Two pillars carry a serving robot's trays and head. This is the structural member of one; 4,000 a year.

Datum: deck top, middle of the pillar's inner face; x outward, y forward, z up.

- Foot: four M6 screws through the deck at x 10, y ±11 and ±37.5.
- Top at z 825: two M6 screws at x 10, y ±11 carry the head.
- Four tray brackets on the inner face: M5 at y ±24, z 42, 251, 460 and 669, reaching 6 mm in. Each carries 50 N, plus 100 N from a leaning hand 280 mm ahead.
- A 200 N blow on the head at z 958, shared by two pillars.
- Cables: a clear way of 10 × 15 mm, bottom to top, safe from screw points.
- A 9 mm wide light strip shines inward behind a lens.
- A 2 mm plastic cover, 24 × 92 mm outside, hooks round it. The inner face stays visible.

Screws, cables, light and cover all run lengthwise, so one extruded profile can hold them. I use 6063-T6, saw it to 825 mm and tap it. White powder finishes the visible face.

The section is 19.5 × 85 mm, deep in the direction of the blow. At the foot, 100 N × 958 mm is 96 N m. The four ports spread it, and the worst screw sees about 750 N. The threads are 18 mm deep.

Two ducts flank a central channel, 10.4 mm wide and 10 mm deep, which takes the light strip. Grooves near its mouth hold the lens, slid in from the end.

Behind the tray threads the wall thickens to 6.5 mm. The screws reach 6 mm, so their points stay out of the duct, where 11 × 17 mm remains clear. Rebates along both inner edges receive the cover's lips, which end flush with the face.

The model, in CadQuery:

```python
"""Pillar core."""

import cadquery as cq

SIDES = (1, -1)  # front, rear
GAP = 0.3  # between the core and the cover's lips
PLATE_T = 6
DECK_Z = 214
DECK_TOP = DECK_Z + PLATE_T
CORE_T, CORE_DEPTH, CORE_ROUND, CORE_TOP, COVER_WALL = 19.5, 85, 4, 1045, 2
PORT_X = 10
PORT_INNER = 11
PORT_OUTER = 37.5
PORT_THREAD = 18
DUCT_Y = 24
CORE_L = CORE_TOP - DECK_TOP
CHANNEL_W, CHANNEL_DEPTH = 10.4, 10
TRAY_Z, TRAY_PITCH, TRAYS = 291, 209, 4
TRAY_ZS = [TRAY_Z + k * TRAY_PITCH for k in range(TRAYS)]
TRAY_T = 2
STEM_SCREW_DROP = 27

PORT_YS = (-PORT_OUTER, -PORT_INNER, PORT_INNER, PORT_OUTER)


def bar(x, width, depth):
    """A full-length bar centred on (x, 0)"""
    return cq.Workplane("XY", origin=(x, 0, 0)).rect(width, depth).extrude(CORE_L)


def pillar_core_profile():
    """Four screw ports, two cable ducts, the light channel, and rebates for the cover's lips"""
    half, web = CORE_DEPTH / 2, CHANNEL_W / 2 + 2.8
    lip = COVER_WALL + GAP
    duct = (
        cq.Workplane("XY")
        .polyline([(2.5, web), (CORE_T - 2, web), (CORE_T - 2, half - 2.5), (PORT_X, half - 2.5), (PORT_X, half - 6), (2.5, half - 6)])
        .close()
        .extrude(CORE_L)
        .cut(cq.Workplane("XY").pushPoints([(PORT_X, PORT_INNER), (PORT_X, PORT_OUTER)]).circle(4.8).extrude(CORE_L))
        .cut(cq.Workplane("XY").center(0, DUCT_Y).rect(13, 9).extrude(CORE_L))  # land for the tray brackets' threads
        .edges("|Z")
        .fillet(0.8)
    )
    return (
        cq.Workplane("XY")
        .lineTo(CORE_T, 0)
        .lineTo(CORE_T, half - CORE_ROUND)
        .tangentArcPoint((-CORE_ROUND, CORE_ROUND))
        .lineTo(lip + 0.5, half)
        .tangentArcPoint((-0.5, -0.5))
        .lineTo(lip, half - 3 + 0.4)
        .tangentArcPoint((-0.4, -0.4))
        .lineTo(0.4, half - 3)
        .tangentArcPoint((-0.4, -0.4))
        .close()
        .extrude(CORE_L)
        .cut(duct)
        .mirror("XZ", union=True)
        .cut(bar(0, 2 * CHANNEL_DEPTH, CHANNEL_W))
        .cut(bar(2.2, 1.8, CHANNEL_W + 2.4).edges("|Z").fillet(0.4))  # grooves for the lens
        .cut(bar((CHANNEL_DEPTH + CORE_T) / 2, CORE_T - CHANNEL_DEPTH - 4, CHANNEL_W).edges("|Z").fillet(1))
        .cut(cq.Workplane("XY").pushPoints([(PORT_X, y) for y in PORT_YS]).circle(2.5).extrude(CORE_L))
    )


CORE_HOLES = [(s * DUCT_Y, z - TRAY_T - STEM_SCREW_DROP - DECK_TOP) for z in TRAY_ZS for s in SIDES]

bottom_threads = cq.Workplane("XY").pushPoints([(PORT_X, y) for y in PORT_YS]).circle(3).extrude(PORT_THREAD)
top_threads = (
    cq.Workplane("XY", origin=(0, 0, CORE_L))
    .pushPoints([(PORT_X, s * PORT_INNER) for s in SIDES])
    .circle(3)
    .extrude(-PORT_THREAD)
)
tray_holes = cq.Workplane("YZ").pushPoints(CORE_HOLES).circle(2.5).extrude(8)

result = pillar_core_profile().cut(bottom_threads).cut(top_threads).cut(tray_holes)
```
